This is the left half of a toy air pump's housing and pistol grip. The right half will follow it across the middle plane. Datum: front opening on the bore axis, x rearward, z up, in mm.

- Front bush: Ø36.4 to x 2.3, then Ø38 to x 10.4; it passes 120 N rearward. A Ø33 barrel slides through it.
- Pump cylinder: Ø40 ± 0.2, bore 37, from x 42 through the tail, with a Ø7 hole in its side at x 49. A Ø44 flange lies at x 40 to 42. The cylinder is cemented to both halves at the tail, whose seams have no room for a screw.
- The cylinder's vents, from x 99.7 on, stay uncovered.
- A separate insert forms the grip's back. Its side-view corners are (95, -21.9), (68.7, -20.3), (68.7, -33), (81.5, -54) and (94.8, -69.7). Its tabs lie 2.1 under the skin.
- The hand holds 120 N, 62 below the axis.
- A rear sight and an empty finger guard are wanted.
- No side slides; 200,000 a year.

The hand's 120 N acts 62 mm below the bore, a moment of 7.4 N·m that has to pass the insert's opening. I round the opening's upper corner to 3 mm and run a brace round it inside, up to the sleeve.

The shell is injection moulded ABS with 2 mm walls. Everything draws sideways, with 0.6° of draft on ribs and pegs.

- A rib at x 11.3 backs the bush, whose shoulder is caught behind the nose wall.
- A second rib, at x 43.2, cradles the cylinder.
- A hollow 6.5 mm peg enters the cylinder's hole and ends 0.15 mm short of its bore.
- Six 5.2 mm bosses with 2.1 mm pilot holes take 2.6 mm tapping screws. They stand 2.4 mm past the middle plane, to nest in the right half.
- A 0.8 mm lip on the rim lines up the halves.

The finger guard is cored from the parting face. The sleeve ends at x 99, clear of the vents.

The model, in FreeCAD:

```python
"""Body left."""

import FreeCAD as App
import Part
from FreeCAD import Vector
from math import cos, radians, sin, tan

WALL, RIB, DRAFT = 2, 1.2, 0.6
PLAY, BOND, HUG = 0.15, 0.15, 0.05  # gaps a side: between mouldings, for cement on an extruded tube, round the nose bush
RAISED, SUNK = 0.7, 0.5  # ornaments
LIP_INSET, LIP_H = 1.1, 0.8  # stepped rim of the shells
REACH = 30  # past the widest shell
PILOT_D = 2.1
PILOT_END = 14.5
BOSS_D = 5.2
NEST = 2.4
BARREL_X, BARREL_R, BARREL_L = 17, 16.5, 300  # front end, from the toy's muzzle, as are FORE_X and BODY_X
CYLINDER_R = 20
TUBE_WALL = 1.5
CYLINDER_BORE = CYLINDER_R - TUBE_WALL
STROKE = 110
RUNNING = 0.25
CLEAR_R = BARREL_R + 0.7
GUIDE_L = 9
BUSH_NECK = 18.2
BUSH_L = 10.4
PEG_X, PEG_HOLE = 7, 7  # from the cylinder's mouth
HANDLE_HALF, FIN_HALF, REAR_SIGHT_HALF, GUARD_HALF = 13, 7, 5, 4.5  # half thicknesses
HANDLE_SECTION = ((0, 0), (0.01, 0.85), (0.2, 1.35), (0.65, 1), (0.99, 0.8), (1, 0))  # shares of width and half thickness
HANDLE_STEPS = 24
FIN_EDGE = 2.5
FORE_X = 93
FORE_L = 63
BODY_X, BODY_L, BODY_HEEL, NOSE_EDGE = 182, 99, 5, 1
BODY_ROWS = ((0, 20.3, 0), (7.3, 23.6, 0), (11.3, 21.6, 0), (14.5, 23.8, 0), (28.5, 26.6, 1), (66, 22.3, 0),
             (96, 22.3, 0), (BODY_L, 21, 0))  # x, radius, height of the centre
BODY_FRONT = ((35, -15), (37.5, -24), (45.5, -31.5), (48.3, -39), (49.8, -49.5), (58, -64), (67.5, -83), (69, -90.5),
              (65.3, -97.5), (64.5, -105), (67.3, -114.5))
BODY_BACK = ((94, -15), (93, -22), (88, -27.5), (86.3, -35), (93.5, -52), (103, -69), (110, -88), (107.5, -100), (100.5, -112.5))
REAR_SIGHT = ((58, 10), (58, 19.8), (92.7, 27.5), (97.5, 10))
GUARD = ((9.5, -19), (20, -45.8, 2), (25.3, -49, 2), (56, -50), (56, -19))
GUARD_HOLE = ((26, -23), (19, -29, 3), (25.7, -44.5, 3.5), (48.8, -45.3, 8), (52, -23))
BADGE = ((28.8, -8), (31.5, -8), (34, -4.5), (34, 4.5), (31.5, 8), (28.8, 8))
DISC_AT, DISC_D = (77, -4.4), 13
TAIL_X, TAIL_GROOVES, TAIL_LINE_X = 91.5, (12.4, 15.1, 17.6), 94.5
PANEL = ((44, -41.5), (64, -94), (80, -99.3), (87, -89.7), (67.7, -51))
HEEL_LINE = ((86, -106.5), (87.3, -106.5), (87.5, -100.3, 2), (97, -100.3), (97, -99), (86.2, -99, 3.3))
FINGER_RIB, FINGER_RIBS = ((0, 0), (-18, 7), (-18, 1), (0, -4.2)), ((66, -62.5), (72.3, -75), (76.5, -87.5))
BODY_WINDOW = ((95, -21.9), (68.7, -20.3, 3), (68.7, -33, 4), (81.5, -54, 80), (94.8, -69.7, 8), (130, -68), (130, -25), (95, -25))
BRACE_END, BRACE_Y, BRACE_DRAFT = 81, 6, 2  # rear end, and distance from the middle plane
BRACE = ((60, -15), (60, -21), (67.4, -21, 2), (67.4, -38), (68.6, -38), (68.6, -20.2, 3), (BRACE_END, -20.9), (BRACE_END, -15))
NOSE_RIB_X, CRADLE_X = 11.3, 43.2
NOSE_SCREWS = ((22, 21.6), (27, -21.6))
BODY_SCREWS = (*NOSE_SCREWS, (49, -26), (62, -30), (76, -62), (93, -92))
PISTON_X = BARREL_X + BARREL_L
SHUT = BODY_X - FORE_X - FORE_L
OPEN = SHUT - STROKE
CYLINDER_X = PISTON_X + OPEN - GUIDE_L
RIGHT = Part.makeBox(8 * REACH, REACH, 8 * REACH, Vector(-4 * REACH, 0, -4 * REACH))  # all to the right of the middle plane


def profile(corners):
    """A closed outline of corners (x, y) or (x, y, radius)."""
    bends = []
    for before, corner, after in zip(corners[-1:] + corners[:-1], corners, corners[1:] + corners[:1]):
        point = Vector(corner[0], corner[1], 0)
        start, end, arc = point, point, []
        if len(corner) == 3:
            radius = corner[2]
            ways = [(Vector(other[0], other[1], 0) - point).normalize() for other in (before, after)]
            half_angle = ways[0].getAngle(ways[1]) / 2
            start, end = [point + way * (radius / tan(half_angle)) for way in ways]
            middle = point + (ways[0] + ways[1]).normalize() * (radius / sin(half_angle) - radius)
            arc = [Part.Arc(start, middle, end).toShape()]
        bends.append((start, arc, end))
    edges = []
    for (_, arc, end), (following, _, _) in zip(bends, bends[1:] + bends[:1]):
        edges += arc + [Part.LineSegment(end, following).toShape()]
    return Part.Wire(edges)


def rectangle(width, height):
    x, y = width / 2, height / 2
    return profile(((-x, -y), (x, -y), (x, y), (-x, y)))


def slot(length, width, angle):
    r = width / 2
    x = length / 2 - r
    outline = Part.Wire([
        Part.LineSegment(Vector(-x, -r, 0), Vector(x, -r, 0)).toShape(),
        Part.Arc(Vector(x, -r, 0), Vector(x + r, 0, 0), Vector(x, r, 0)).toShape(),
        Part.LineSegment(Vector(x, r, 0), Vector(-x, r, 0)).toShape(),
        Part.Arc(Vector(-x, r, 0), Vector(-x - r, 0, 0), Vector(-x, -r, 0)).toShape(),
    ])
    return outline.rotated(Vector(0, 0, 0), Vector(0, 0, 1), angle)


def placed(solid, places):
    """A solid that stands on the XY plane, laid to the left at places of the side view."""
    laid = solid.rotated(Vector(0, 0, 0), Vector(1, 0, 0), 90)
    return Part.makeCompound([laid.translated(Vector(x, 0, z)) for x, z in places])


def lengthwise(solid):
    """A solid that stands on the XY plane, laid along X; its x turns to y, and its y to z."""
    return solid.rotated(Vector(0, 0, 0), Vector(1, 1, 1), 120)


def rod(radius, start=-REACH, end=BODY_L + REACH):
    return lengthwise(Part.makeCylinder(radius, end - start, Vector(0, 0, start)))


def prism(outline, amount=REACH, draft=0, places=((0, 0),)):
    """An outline, extruded from the middle plane to the left."""
    if draft:
        tip = outline.makeOffset2D(-amount * tan(radians(draft)), join=2).Wires[0]
        solid = Part.makeLoft([outline, tip.translated(Vector(0, 0, amount))], True, True)
    else:
        solid = Part.Face(outline).extrude(Vector(0, 0, amount))
    return placed(solid, places)


def pins(places, diameter, start, end, draft=0):
    """Round pins at places of the side view, between two depths to the left."""
    tip = diameter / 2 + (end - start) * tan(radians(draft))
    section = Part.makePolygon([
        Vector(0, 0, start), Vector(diameter / 2, 0, start), Vector(tip, 0, end), Vector(0, 0, end), Vector(0, 0, start)])
    pin = Part.Face(section).revolve(Vector(0, 0, 0), Vector(0, 0, 1), 360)
    return placed(pin, places)


def peg(x, tip, root):
    """A hollow peg that locks in the side of a tube."""
    across = PEG_HOLE - 2 * RUNNING
    return pins([(x, 0)], across, tip, root, DRAFT).cut(pins([(x, 0)], across - 2 * RIB, 0, root))


def straight_left(edge):
    return isinstance(edge.Curve, Part.Line) and abs(edge.Curve.Direction.y) > 0.9999


def rounded(ornament, radius):
    """An ornament, rounded where it was trimmed by the form."""
    edges = [edge for edge in ornament.Edges
             if not straight_left(edge) and PLAY - REACH < edge.CenterOfMass.y < -PLAY]
    return ornament.makeFillet(radius, edges)


def raised(ornament, form):
    return rounded(ornament.common(form(-RAISED)), 0.8)


def sunk(ornament, form):
    return rounded(ornament.cut(form(SUNK)), 0.55)


def left_face(shape):
    return min(shape.Faces, key=lambda face: face.CenterOfMass.y)


def fin(outline, half, inset):
    edge = profile([(*corner, FIN_EDGE + 0.5) for corner in outline])
    if inset:
        edge = edge.makeOffset2D(-inset).Wires[0]
    solid = prism(edge, half - inset, 2)
    return solid.makeFillet(FIN_EDGE - inset, left_face(solid).Edges)


def body_sleeve(inset):
    rows = [Part.Wire(Part.makeCircle(radius - inset, Vector(0, z, x))) for x, radius, z in BODY_ROWS]
    sleeve = lengthwise(Part.makeLoft(rows, True, True))
    if not inset:
        sleeve = sleeve.makeFillet(WALL, [
            edge for edge in sleeve.Edges
            if len(edge.Vertexes) == 1 and 1 < edge.CenterOfMass.x < BODY_L - 1])
    sleeve = sleeve.common(
        prism(rectangle(BODY_L - 2 * inset, 2 * (REACH - inset)), draft=DRAFT, places=((BODY_L / 2, 0),)))
    if not inset:
        nose = min(sleeve.Faces, key=lambda face: face.CenterOfMass.x)
        sleeve = sleeve.makeFillet(NOSE_EDGE, [edge for edge in nose.Edges if not isinstance(edge.Curve, Part.Line)])
    return sleeve


def handle(front, back, heel, inset):
    """Lofted between its front and back lines; the foot is cut with draft and rounded."""
    lines = []
    for points in (front, back):
        curve = Part.BSplineCurve()
        curve.interpolate([Vector(x, 0, z) for x, z in points])
        lines.append(curve.toShape())
    sections = []
    for t in (step / HANDLE_STEPS for step in range(HANDLE_STEPS + 1)):
        params = [line.Curve.parameterAtDistance(t * line.Length, line.FirstParameter) for line in lines]
        across = (lines[1].valueAt(params[1]) - lines[0].valueAt(params[0])).normalize()
        down = across.cross(Vector(0, -1, 0))
        start, end = [line.valueAt(param) + across * (way * inset / across.cross(line.tangentAt(param)).Length)
                      for line, param, way in zip(lines, params, (1, -1))]
        flank = Part.BezierCurve()
        flank.setPoles([start + (end - start) * u + Vector(0, -v * (HANDLE_HALF - inset), 0) for u, v in HANDLE_SECTION])
        flank.segment(-0.01, 1.01)  # runs on a little past the middle plane, where the grip is cut flat
        sections.append(Part.Wire([flank.toShape(), Part.LineSegment(flank.EndPoint, flank.StartPoint).toShape()]))
    sole = Vector(down.x, down.z * sin(radians(2)), down.z * cos(radians(2)))
    below = Part.makeCylinder(2 * REACH, REACH, start - sole * (1 + inset), sole)
    grip = Part.makeLoft(sections, True, False, False, 8).cut(RIGHT).cut(below)
    foot = min(grip.Faces, key=lambda face: face.CenterOfMass.z)
    return grip.makeFillet(heel - inset, [min(foot.Edges, key=lambda edge: edge.CenterOfMass.y)])


def body_handle(inset):
    return handle(BODY_FRONT, BODY_BACK, BODY_HEEL, inset)


def body_form(inset):
    form = body_sleeve(inset).fuse(body_handle(inset)).removeSplitter()
    if not inset:  # rounded where the handle meets the sleeve
        joint = App.BoundBox(36, -REACH, -REACH, 95, -PLAY, -10)
        form = form.makeFillet(1.5, [edge for edge in form.Edges if joint.isInside(edge.CenterOfMass)])
    return form.fuse(fin(REAR_SIGHT, REAR_SIGHT_HALF, inset)).removeSplitter()


def body_half():
    mouth = CYLINDER_X - BODY_X
    guard, hole = profile(GUARD), profile(GUARD_HOLE)
    half = prism(guard, GUARD_HALF, 1).cut(prism(hole, GUARD_HALF, -1))
    half = half.makeFillet(1.2, left_face(half).Edges)
    # the guard is cored from its parting face
    core = prism(guard.makeOffset2D(-1.4).Wires[0], GUARD_HALF - WALL)
    half = half.cut(core.cut(prism(hole.makeOffset2D(1.4).Wires[0], GUARD_HALF - WALL)))
    half = half.fuse(
        body_form(0)
        .cut(sunk(prism(profile(PANEL)), body_handle))
        .cut(sunk(prism(profile(HEEL_LINE)), body_handle))
    ).removeSplitter()
    half = half.fuse(raised(prism(profile(FINGER_RIB), places=FINGER_RIBS), body_handle)).removeSplitter()
    half = half.fuse(raised(prism(profile(BADGE)), body_sleeve)).removeSplitter()
    # slotted disc, and the grooves of the tail
    disc = pins([DISC_AT], DISC_D, 0, REACH).cut(pins([DISC_AT], DISC_D - 3, 0, REACH))
    disc_slot = prism(slot(7, 2.2, -48), places=[DISC_AT])
    grooves = prism(rectangle(6, 1.5), places=[(TAIL_X, side * z) for z in TAIL_GROOVES for side in (1, -1)])
    tail_line = prism(rectangle(1.3, 19), places=[(TAIL_LINE_X, 0)])
    ornaments = Part.makeCompound(disc.Solids + disc_slot.Solids + grooves.Solids + tail_line.Solids)
    half = half.cut(sunk(ornaments, body_sleeve))
    # a brace carries the grip's pull round the window's upper corner into the sleeve
    brace = prism(profile(BRACE), draft=-BRACE_DRAFT).translated(Vector(0, -BRACE_Y, 0)).cut(body_sleeve(WALL))
    half = half.cut(body_form(WALL).cut(brace)).cut(prism(profile(BODY_WINDOW)))
    # one rib backs the nose bush, the other cradles the cylinder
    ribs = prism(rectangle(RIB, 2 * REACH), draft=-DRAFT, places=((NOSE_RIB_X, 0), (CRADLE_X, 0)))
    half = half.fuse(ribs.translated(Vector(0, -RIB, 0)).common(body_sleeve(LIP_INSET)))
    half = half.cut(rod(BUSH_NECK + HUG, end=BUSH_L / 2)).cut(rod(CLEAR_R)).cut(rod(CYLINDER_R + BOND, mouth))
    # locks the cylinder
    lock = peg(mouth + PEG_X, CYLINDER_BORE + PLAY, REACH).common(body_sleeve(LIP_INSET))
    return half.fuse(lock).removeSplitter()


def rim(shape, low, high):
    """The faces in the middle plane, extruded between two levels to the right."""
    faces = [face for face in shape.Faces if face.BoundBox.YMin > -PLAY]
    return Part.makeCompound(
        [face.translated(Vector(0, low, 0)).extrude(Vector(0, high - low, 0)) for face in faces])


half = body_half()
form = body_form
screws = BODY_SCREWS

# gusseted bosses take the screws' threads, and a lip stands on the rim
gussets = prism(rectangle(BOSS_D + 3, RIB - PLAY), HANDLE_HALF, -DRAFT, screws)
part = (
    pins(screws, BOSS_D - 2 * NEST * tan(radians(DRAFT)), -NEST, REACH, DRAFT)
    .fuse(gussets.translated(Vector(0, -FIN_HALF, 0)))
    .common(form(LIP_INSET).fuse(RIGHT))
    .cut(pins(screws, PILOT_D, -NEST, PILOT_END, -DRAFT))
    .fuse(half)
    .removeSplitter()
)
lip = rim(half, 0, LIP_H).common(rim(form(LIP_INSET + PLAY), -LIP_H, 2 * LIP_H))

result = part.fuse(lip).removeSplitter()
Part.show(result)
```
